In a robot's forearm drive, a reducer turns a large wheel through a pinion made of two discs. The discs are turned slightly against each other to take up play. This part is the disc next to the reducer.

Datum: the reducer's output face, z away from it.

- Output: 58 mm across, centring bore 20 mm and 4 mm deep, eight M8 threads 12 mm deep on a 42 mm circle.
- Wheel: 84 teeth, module 1.5, 20°, axis 115.5 mm away, teeth from z = 0 to 20.
- The second disc takes z = 10 to 20. It must centre on this part and turn at least 0.14° against it before the common screws are tightened.
- Torque: 17 N m in work, up to 200 N m if the arm jams. One disc alone carries each direction.
- Runs in grease. 1,000 a year.

Centre distance and wheel leave 70 teeth, 10 mm wide. The working load is 17 / 0.0525 = 320 N, about 50 MPa at the tooth root and 350 MPa in contact. That is low enough for 42CrMo4 without hardening after cutting, so the hobbed teeth stay true. A jam gives about 3.8 kN and 590 MPa at the root, near the steel's yield. I accept that as a rare overload.

A 3 mm spigot centres the disc in the reducer. On the other face a 26 mm spigot, 4 mm long, centres the second disc and lets it turn.

The eight holes are 9 mm for M8 screws. Their play allows far more than 0.14° of setting, and the clamped faces then carry the torque. The blank is turned, drilled and hobbed.

CAD program (build123d, mm):

```python
"""Roll pinion. The reducer's output face, the brief's datum, is at z = -36 here, and the brief's z runs toward -z: the teeth lie from z = -36 to -46."""

import math
from collections import namedtuple
from build123d import *

X, Y, Z = Vector(1, 0, 0), Vector(0, 1, 0), Vector(0, 0, 1)
ORIGIN = Vector(0, 0, 0)


def tangents(circles, grow=0.0):
    """A closed outline, anticlockwise, as a belt round circles (u, v, r); r < 0 is a hollow. For each: centre, radius, where the belt arrives and leaves."""
    discs = [(Vector(u, v), r + grow) for u, v, r in circles]
    runs = []
    for (a, ra), (b, rb) in zip(discs, discs[1:] + discs[:1]):
        turn = math.atan2((b - a).Y, (b - a).X) - math.acos((ra - rb) / (b - a).length)
        out = Vector(math.cos(turn), math.sin(turn))
        runs.append((a + out * ra, b + out * rb))
    return [(centre, r, runs[k - 1][1], runs[k][0]) for k, (centre, r) in enumerate(discs)]


def outline(circles, grow=0.0):
    corners, edges = tangents(circles, grow), []
    for (centre, r, arrive, leave), following in zip(corners, corners[1:] + corners[:1]):
        edges += [Edge.make_tangent_arc(arrive, Z.cross(arrive - centre) * r, leave), Edge.make_line(leave, following[2])]
    return Wire(edges)


def slab(plane, circles, h0, h1, grow=0.0):
    return Solid.extrude(Face(plane.offset(h0) * outline(circles, grow)), plane.z_dir * (h1 - h0))


def facing(at, axis):
    return Plane(Vector(at), x_dir=Y if abs(Vector(axis).X) > 0.9 else X, z_dir=axis)


def turned(at, axis, profile):
    """A profile of (radius, height) or (radius, height, corner radius) revolved about an axis."""
    face = Face(Wire.make_polygon([(p[0], 0, p[1]) for p in profile]))
    for r, h, corner in (p for p in profile if len(p) == 3):
        face = face.fillet_2d(corner, [face.vertices().sort_by_distance((r, 0, h))[0]])
    return facing(at, axis) * Solid.revolve(face, 360, Axis.Z)


def rod(at, axis, d, h0, h1, d1=None):
    return turned(at, axis, [(0, h0), (d / 2, h0), ((d1 or d) / 2, h1), (0, h1)])


def polar(centre, axis, radius, angle):
    plane = facing(centre, axis)
    return plane.origin + (plane.x_dir * math.cos(math.radians(angle)) + plane.y_dir * math.sin(math.radians(angle))) * radius


def circle(centre, axis, pcd, count, start=0.0):
    return [polar(centre, axis, pcd / 2, start + 360 * k / count) for k in range(count)]


def cut(*solids):
    add(list(solids), mode=Mode.SUBTRACT)


METRIC = {3: (0.5, 3.4, 5.5, 2.5), 4: (0.7, 4.5, 7, 3), 5: (0.8, 5.5, 8.5, 4), 6: (1, 6.6, 10, 5), 8: (1.25, 9, 13, 6), 10: (1.5, 11, 16, 8), 12: (1.75, 13.5, 18, 10), 14: (2, 15.5, 21, 12)}
POINT = math.tan(math.radians(20))  # of a 140 degree drill
Bolts = namedtuple("Bolts", "spots axis size length grip")  # spots on the tapped piece; grip is what the head clamps
Taps = namedtuple("Taps", "spots axis size pitch depth drilled")
Holes = namedtuple("Holes", "spots axis d depth")
Pocket = namedtuple("Pocket", "plane circles height")  # its floor is the plane


def heads(bolts):
    return [p + bolts.axis * bolts.grip for p in bolts.spots]


def clearance(bolts):
    return Holes(heads(bolts), bolts.axis, METRIC[bolts.size][1], bolts.grip)


def shapes(feature):
    if isinstance(feature, Taps):
        r, core = feature.size / 2, (feature.size - feature.pitch) / 2
        return [turned(p, feature.axis, [(0, 0), (r, 0), (r, -feature.depth), (core, -feature.depth), (core, -feature.drilled), (0, -feature.drilled - core * POINT)]) for p in feature.spots]
    if isinstance(feature, Holes):
        return [rod(p, feature.axis, feature.d, -feature.depth, 0) for p in feature.spots]
    if isinstance(feature, Pocket):
        return [slab(feature.plane, feature.circles, 0, feature.height)]
    r, lead = feature.d / 2, feature.lead
    return [turned(feature.at, feature.axis, [(0, -feature.depth), (r, -feature.depth), *([(r, -lead)] if lead else []), (r + lead, 0), (0, 0)])]


def machine(*features):
    cut(*(solid for feature in features for solid in shapes(feature)))


def tooth_half(module, count, backlash, r):
    """Half the angle that a 20 degree involute tooth takes up at radius r."""
    pitch, pressure = module * count / 2, math.radians(20)
    involute = lambda a: math.tan(a) - a
    return (math.pi * module / 2 - backlash) / (2 * pitch) + involute(pressure) - involute(math.acos(min(pitch * math.cos(pressure) / r, 1)))


def teeth(module, count, backlash, z0, z1):
    """An involute spur gear of 20 degrees, with a tooth on +x."""
    pitch = module * count / 2
    base, root, tip = pitch * math.cos(math.radians(20)), pitch - 1.25 * module, pitch + module
    half = lambda r: tooth_half(module, count, backlash, r)
    at = lambda r, a: Vector(r * math.cos(a), r * math.sin(a), z0)
    low, step, edges = max(base, root), 2 * math.pi / count, []
    for a in (k * step for k in range(count)):
        for side in (-1, 1):
            edges.append(Edge.make_spline([at(r, a + side * half(r)) for r in (low + (tip - low) * (k / 5) ** 2 for k in range(6))]))
            if low > root:
                edges.append(Edge.make_line(at(root, a + side * half(low)), at(low, a + side * half(low))))
        edges += [Edge.make_three_point_arc(at(tip, a - half(tip)), at(tip, a), at(tip, a + half(tip))),
                  Edge.make_three_point_arc(at(root, a + half(low)), at(root, a + step / 2), at(root, a + step - half(low)))]
    return Solid.extrude(Face(Wire(edges)), (0, 0, z1 - z0))


FIT = 0.02  # off a spigot that slides into an H7 seat
Wave = namedtuple("Wave", "cup flange_d flange pilot reach nose_d nose output_d centring spigot_d spigot hub_d hub end bore key tapped case output")
WAVE25 = Wave(63.5, 107, 10, 86, 36, 73, 5, 58, 20, 67, 3, 26, 21.6, 16, 14, 5, 12, Bolts(circle(Z * 10, Z, 96, 10, 18), -Z, 5, 20, 10), Bolts(circle(Z * -36, Z, 42, 8), -Z, 8, 25, 15))
CENTRING_L = 3
MODULE4 = 1.5
PINION4 = 70
WHEEL4_X0 = 105
WHEEL4_X1 = 125
BACKLASH4 = 0.08
PINION4_W = (WHEEL4_X1 - WHEEL4_X0) / 2
PINION4_Z, PINION4_SPIGOT_D, PINION4_SPIGOT_L = -WAVE25.reach - PINION4_W, 26, 4
PINION4_PROFILE = [(0, PINION4_Z - PINION4_SPIGOT_L), ((PINION4_SPIGOT_D - FIT) / 2 - 0.5, PINION4_Z - PINION4_SPIGOT_L), ((PINION4_SPIGOT_D - FIT) / 2, PINION4_Z - PINION4_SPIGOT_L + 0.5), ((PINION4_SPIGOT_D - FIT) / 2, PINION4_Z),
                   (0, PINION4_Z)]


def centring_spigot(unit, z):
    """From the face at z into the centring bore of a strain wave unit's output."""
    r = (unit.centring - FIT) / 2
    return [(0, z + CENTRING_L), (r - 0.5, z + CENTRING_L), (r, z + CENTRING_L - 0.5), (r, z), (0, z)]


with BuildPart() as pinion:
    add(teeth(MODULE4, PINION4, BACKLASH4, PINION4_Z, -WAVE25.reach))
    add([turned(ORIGIN, Z, PINION4_PROFILE), turned(ORIGIN, Z, centring_spigot(WAVE25, -WAVE25.reach))])
    machine(clearance(WAVE25.output))

result = pinion.part
```
